- Covers the seam of a rotating robot joint and keeps splashes and dust out (IP54).
- Datum: the joint's axis, with z = 0 at the seam's lower shoulder. The upper shoulder is at z = 6. Both shoulders are 116 mm across.
- Under it lies a thin split PTFE ring, 114.4 mm outside, from z = 0.1 to 6. This ring must be pressed down onto two steps of 112.8 mm diameter, at z = 0 to 1 and z = 5 to 6. One step turns at up to 180°/s.
- It goes on after the PTFE ring, by hand, over a housing 116 mm across. The housing has a side port of the same diameter, which ends 68.5 mm from the axis. It comes off by hand for service.
- Grease and cleaning fluid may reach it.
- 9,000 a year.

The ring has to stretch on, fill the seam and squeeze the PTFE at two places. An endless band moulded in NBR does all three, and NBR bears the grease.

It is 6 mm wide, so it fills the seam from shoulder to shoulder. The band's bore is 114.4 mm, the size of the PTFE ring, and its outside 116.2 mm, which leaves a wall of only 0.9 mm.

A plain band of that bore would lie on the PTFE without pressing. I add two pointed lips inside, at z = 0.5 and 5.5, each over the middle of a step. They stand in by 0.75 mm, so they are 1.5 mm under size on diameter and press where the sealing happens, not over the open gap between. To pass over the side port, the band stretches to about 182 + 2 x 68.5 + 116 = 435 mm round, a fifth more than its own 362, which NBR bears and a hand can do.

The model, in build123d:

```python
"""Large flat ring. As moulded. It fills the seam from shoulder to shoulder, and its two lips, 1.5 under the slide ring's size, press that down on the steps."""

import math
from collections import namedtuple
from types import SimpleNamespace
from build123d import *

JOINT_SIZES = dict(
    name=("Large", "Small"),
    r=(58, 37.5),  # barrel and port
    out=(67.2, 50),  # centre to output face
    port=(68.65, 44.65),  # centre to port face
    crotch=((0.5, 1), (3, 1.5)),  # blend of port into barrel, on the output's and on the cap's side
    cheek=(24, 16),  # the same blend at the flanks
    seam=(38.5, 25),
    slant=(21, 23),
    top=(62, 55),
    top_slant=(9, 2),
    cap_round=(10, 10),
    panel_w=(30, 20),
    screw=(4, 3),  # thread of the coupling, gear and flange screws
    coupling_r=(50, 31),
    coupling_screw_l=(16, 14),
    port_thread=(8.5, 5.8),
    keyhole_d=(8.8, 6.8),
    twist=(10, 8),
    spanner_gap=(4, 3),
    spanner_jaw=((2.6, 13, 2.6), (2, 10, 2)),  # of the torque spanner for the seam: thick, wide, and how far its tips pass the screw's axis
    coupling_torque=((1.2, 2.4), (0.5, 1)),  # N m, in two rounds
    hub_d=(90, 54),
    hub_h=(10, 7),
    hub_grip=(6, 5),  # flange under the heads of its screws
    dish_d=(60, 32),
    gear_d=(110, 70),  # strain wave gear, sizes 25 and 14
    gear_screws=((51, 12, 35), (32, 9, 25)),  # circle radius, count, length
    spline_d=(85, 50),
    spline_w=(10, 6),
    spline_screws=((38.5, 12, 25), (22, 8, 16)),
    cup_d=(62, 35),
    race_w=(19, 14),
    roller=(3.5, 2.4),  # half diagonal of a crossed roller
    seal=((95, 5), (57, 3.5)),  # outside, width
    brim_d=(92, 56),
    brim_t=(3.5, 2.5),
    end_plate_t=(4, 2.5),
    end_plate_pilot=(1.9, 1.5),  # reaches into the brim, and stays clear of the flexspline's diaphragm
    cam_bore=(27, 17),
    front_bearing=("6805", "6802"),
    rear_bearing=("6805", "6803"),
    rear_fit=(0.02, 0.015),  # of the rear bearing (C4) in the aluminium end plate: tight to 65 C, and under 0.01 free at 80 C
    preload=(130, 50),  # N on the shaft's bearings, over the wave generator's thrust of 120 and 40 N at peak torque
    axle_bearing=("F6703", "F6700"),
    stator_d=(85, 50),
    shrink_fit=(0.1, 0.07),  # of the stator; the housing grows away by half of it at 80 C
    stack=(16, 13),
    coil_ends=(5.5, 4),
    phase_r=(38, 21.4),  # where the motor's leads leave the coils
    amps=(12, 2.5),  # in the winding at the motor's rated torque
    rotor_d=(56, 26),
    rotor_bore=(24, 16),
    tail_d=(22, 14),  # motor shaft under the brake
    axle_d=(17, 10),
    axle_bore=(14, 8),
    axle_press=(0.07, 0.055),  # interference on diameter, turned into turned
    press=(0.04, 0.03),  # the same, of reamed hubs on the ground motor shaft
    brake_force=(225, 55),  # N on two linings at 0.35: the joint slips at 231 and 41 N m, over the drive's peak and under the gear's limit
    clip_lug=(4.4, 3.9),  # height of the lugs of the clutch's circlip (DIN 471)
    room_r=(53.5, 34),  # inside of the barrel behind the motor
    pocket_w=(7, 6),
    boss_d=(8.5, 6.5),
    rib_depth=(18, 9),
    window_w=(14, 10),
    post_r=(49, 30),
    post_angles=((45, 135, 225, 315), (60, 180, 300)),
    cap_posts=((20, 10, 10, 20), (10, 10, 10)),
    star_r=(25, 18),  # tips of the star wheel, and the brake pin's axis
    encoder_d=(30, 22),
    meanders=(5, 3),
    notch_r=(45, 27.5),  # floor of the wire notches in plates and board
    # The drive board's sockets: power and bus from the port (J1, J3) and from the axle (J2, J4), motor, brake, fused power for the wrists
    sockets=(dict(J1=(17, 25), J2=(-3, 38), J3=(16, 40), J4=(-19, 27), J5=(-22, -23.5), J8=(-15, -38), J9=(-15, 41)),
             dict(J1=(-2.5, 27), J2=(-2.5, 17), J3=(5, 27), J4=(-14, 20), J5=(-16.5, -16.5), J8=(-13.5, -24.5))),
    loft=(52, 46),  # level of the wire loops under the cap
    loft_turn=(((0.7, 30, -1), (0.35, 50, 2)), ((0.7, 35, -2), (0.6, 95, -2), (0.55, 150, 0), (0.3, 195, 3))),  # share of post_r, angle from the tie, rise
    leads=((76, 22, 34, 22), (60, 17, 22, 12)),  # free lengths for motor, brake, motor encoder and output encoder
    bundle=(4, 2.6),  # across the power and bus wires that feed a joint
    tails=(dict(J1=36, J2=39, J3=22, J4=22, J9=24), dict(J1=20, J2=35, J3=14, J4=27)),  # free lengths from the plugs to their ties
    side_sockets=((36, 40), (19, 26)),  # radii of J6 for the motor encoder and J7 for the output encoder
)
LARGE, SMALL = (SimpleNamespace(**{key: pair[k] for key, pair in JOINT_SIZES.items()}) for k in (0, 1))
LIP = 2
PILOT_PLAY = 0.1
RIM_H, RING_STEP, RING_T, RING_GRIP = 2.5, 1, 0.8, 0.75
COUPLING_ANGLES = [side * a for side in (1, -1) for a in range(30, 180, 30)]
CLIP_PLAY = 0.05
COVER_T = 1.9
COOLER_T = 3.04
STAR_T = 1.9
BOARD_T = 1.6
LOWER_POST = 12
SPACER_H = 3
UPPER_POST = 10
STAR_HEIGHT = 3
BRAKE_FLANGE = 2.3
CLUTCH_PLAY = 0.2
LINING_T = 0.8
WASHER_T = 0.76
BRAKE_SPRING_GAP = 2.5
GUIDE_D = 8
SOLENOID_SCREWS = 6
READER_ANGLE = 333
BEARINGS = {"6802": (15, 24, 5), "6803": (17, 26, 5), "6805": (25, 37, 7), "F6700": (10, 15, 4), "F6703": (17, 23, 4)}
Clip = namedtuple("Clip", "t wall groove_d groove_w land")  # a retaining ring, its groove, and the least metal beyond that
SHAFT_CLIPS = {17: Clip(1, 1.7, 16.2, 1.1, 1.2), 18: Clip(1.2, 2.4, 17, 1.3, 1.5), 25: Clip(1.2, 2.2, 23.9, 1.3, 1.7), 26: Clip(1.2, 3.1, 24.9, 1.3, 1.7)}  # DIN 471
BORE_CLIPS = {26: Clip(1.2, 2.4, 27.2, 1.3, 1.8), 37: Clip(1.5, 3.3, 39, 1.6, 3)}  # DIN 472


def sin(angle):
    return math.sin(math.radians(angle))


def cos(angle):
    return math.cos(math.radians(angle))


def polar(r, angle):
    return r * cos(angle), r * sin(angle)


def circle_of(r, count):
    """Evenly spaced places that straddle +X."""
    return [polar(r, (k + 0.5) * 360 / count) for k in range(count)]


for j in (LARGE, SMALL):
    j.face = -j.out
    j.rim_top = j.face + RIM_H + RING_STEP
    j.mouth = j.rim_top + j.spanner_gap
    j.ring_r = j.r - 2 * RING_T
    j.ring_w = j.spanner_gap + 2 * RING_STEP
    j.pilot_r = j.r - LIP - PILOT_PLAY / 2
    j.gear_face = j.face + j.hub_h
    j.race = j.gear_face + j.spline_w
    j.brim = j.race + j.race_w
    j.end_plate = j.brim + j.brim_t
    j.seat = j.end_plate + j.end_plate_t
    j.front_z = j.gear_face - 0.5 - BEARINGS[j.front_bearing][2]
    j.rear_z = j.seat - 2 - BEARINGS[j.rear_bearing][2]
    j.shaft_clip, j.bore_clip = SHAFT_CLIPS[BEARINGS[j.rear_bearing][0]], BORE_CLIPS[BEARINGS[j.rear_bearing][1]]
    j.bore_clip_z = j.rear_z - CLIP_PLAY - j.bore_clip.t
    j.shaft_clip_top = j.rear_z + BEARINGS[j.rear_bearing][2] + CLIP_PLAY + j.shaft_clip.t
    j.cam_top = j.race + 2
    j.stator_seat = j.stator_d - j.shrink_fit
    j.iron = j.seat + j.coil_ends + 1
    j.iron_top = j.iron + j.stack
    j.deck = j.iron_top + j.coil_ends + 1
    j.star = j.deck + STAR_HEIGHT
    j.linings = (j.star - LINING_T, j.star + STAR_T)
    j.washer = j.linings[0] - WASHER_T
    j.sleeve_r = j.tail_d / 2 + 2
    j.clutch_bore = 2 * j.sleeve_r + CLUTCH_PLAY
    j.brake_clip = SHAFT_CLIPS[2 * j.sleeve_r]
    j.clip = j.washer - BRAKE_SPRING_GAP - j.brake_clip.t
    j.brake = j.clip - j.brake_clip.land
    j.disc = j.linings[1] + LINING_T + BRAKE_FLANGE
    j.shaft_end = j.disc + 1.6
    j.cooler = j.deck + COVER_T + LOWER_POST
    j.cooler_top = j.cooler + COOLER_T
    j.board = j.cooler_top + SPACER_H
    j.board_top = j.board + BOARD_T
    j.tether = j.board_top + UPPER_POST
    j.axle_end = j.tether + 1
    j.disc_r = j.star_r - GUIDE_D / 2 - 0.5
    j.reader_r = j.disc_r + 2
    j.wire_r = j.room_r - 0.3 - j.pocket_w / 2
    j.pin_at = (0, -j.star_r)
    j.posts = [polar(j.post_r, a) for a in j.post_angles]
    j.coupling_spots = [polar(j.coupling_r, a) for a in COUPLING_ANGLES]
    j.gear_spots = circle_of(*j.gear_screws[:2])
    j.spline_spots = circle_of(*j.spline_screws[:2])
    j.solenoid_spots = [(side * SOLENOID_SCREWS, -j.star_r) for side in (1, -1)]
    j.reader_spots = [tuple(Vector(j.reader_r + 2.5, side * 4).rotate(Axis.Z, READER_ANGLE))[:2] for side in (1, -1)]
    j.encoder_spots = [(0, side * (j.encoder_d / 2 - 2.2)) for side in (1, -1)]
    j.port_face = Plane((j.port, 0, 0), x_dir=(0, 0, 1), z_dir=(1, 0, 0))
    j.bridge = (j.sockets["J5"][0], j.sockets["J5"][1] + j.r * 0.3)  # middle of the power stage
    j.pad = (round(j.r * 0.39), round(j.r * 0.32))


def chamfered(corners):
    """The (r, z) points of a profile; a third number chamfers that corner."""
    points = []
    for before, (r, z, *size), after in zip(corners[-1:] + corners, corners, corners[1:] + corners[:1]):
        for other in (before, after) if size else ():
            share = size[0] / math.dist((r, z), other[:2])
            points.append((r + (other[0] - r) * share, z + (other[1] - z) * share))
        points += [] if size else [(r, z)]
    return points


def turn(corners, mode=Mode.ADD):
    with BuildSketch(Plane.XZ) as half:
        Polygon(*chamfered(corners), align=None)
    revolve(half.sketch, Axis.Z, mode=mode)


j = LARGE

bore, lip, w = j.r - RING_T, j.r - RING_T - RING_GRIP, j.ring_w
with BuildPart() as band:
    turn([(bore, 0), (j.r + 0.1, 0), (j.r + 0.1, w), (bore, w), (lip, w - RING_STEP / 2), (bore, w - RING_STEP), (bore, RING_STEP), (lip, RING_STEP / 2)])

result = band.part
```
